A hospital robot has a round base with a thin plastic skin, and it will bump into door frames and bed legs. It needs a protective band low on the skin; this part is one half of that band, and two identical halves go round.

- Skin: 466 mm outside diameter, 3 mm thick.
- Higher up, panels bonded to the skin reach 475 mm across.
- Behind the skin stand steel tabs with M4 threads, 60 degrees either side of the middle of each half. The same screws hold the skin. Plain steel tabs, 38 degrees either side of each middle, back the skin against knocks.
- Mid-height of the band: 42 mm above the floor. Keep its lower edge at least 20 mm up.
- Overall width over the band: under 550 mm.
- Knocks: 33 kg at 0.39 m/s.
- No sharp edges or proud screw heads. 100 halves a year.

At 33 kg and 0.39 m/s a bump carries 2.5 J, which the band should spread over the tabs rather than leave to the 3 mm skin. I use solid 6063-T6 bar, 32 × 10 mm with its edges rounded to 4 mm, rolled to an inside radius of 233 mm. Rolling needs no special die at this number.

A closed ring with a 466 mm bore wouldn't pass down over the 475 mm panels, so the band comes in two halves, put on from front and rear. Each covers 179.6 degrees. That leaves a gap of about 1.6 mm at each joint, so the halves don't jam before they seat.

Two countersunk M4 holes, 60 degrees either side of the middle, line up with the tabs and keep the heads flush. The band makes the base 486 mm wide and starts 26 mm above the floor. It is painted. Left square, the cut ends of each half would have sharp edges at the open joints, which the brief rules out, so they are rounded to 1 mm all round before painting.

CAD program (CadQuery, mm):

```python
"""Band. One half of it, facing -y; z = 0 is its mid-height, 42 mm above the floor."""

import math

import cadquery as cq

DRUM_R = 233
BAND_H = 32
BAND_T = 10
BAND_EDGE, END_EDGE = 4, 1  # rounding along the bar, and round its cut ends
BAND_GAP, BAND_SCREW_AT = 0.4, 60  # degrees between its two halves, and from the middle of each to its screws
BAND_SCREWS = [middle + side * BAND_SCREW_AT for middle in (0, 180) for side in (-1, 1)]
CLEAR = {3: 3.4, 4: 4.5, 5: 5.5, 6: 6.6, 8: 8.4, 10: 10.5, 12: 12.5}
CSK_D = {3: 6.72, 4: 8.96}  # ISO 10642


def around(bearing, radius, z):
    """A place on an upright cylinder, with z pointing outward and y up."""
    s, c = math.sin(math.radians(bearing)), math.cos(math.radians(bearing))
    return cq.Workplane(cq.Plane(origin=(radius * s, -radius * c, z), xDir=(c, s, 0), normal=(s, -c, 0)))


def countersunk(place, d, depth):
    return place.pushPoints([(0, 0)]).cskHole(CLEAR[d], CSK_D[d], 90, depth)


profile = cq.Sketch().rect(BAND_T, BAND_H).vertices().fillet(BAND_EDGE)

band = (
    cq.Workplane("XZ")
    .placeSketch(profile.moved(cq.Location(cq.Vector(DRUM_R + BAND_T / 2, 0, 0))))
    .revolve(180 - BAND_GAP, (0, 0, 0), (0, 1, 0))
    .rotate((0, 0, 0), (0, 0, 1), 180 + BAND_GAP / 2)
)
band = band.faces(">Y").edges().fillet(END_EDGE)
for bearing in BAND_SCREWS[:2]:
    band = countersunk(band.copyWorkplane(around(bearing, DRUM_R + BAND_T, 0)), 4, 2 * BAND_T)

result = band
```
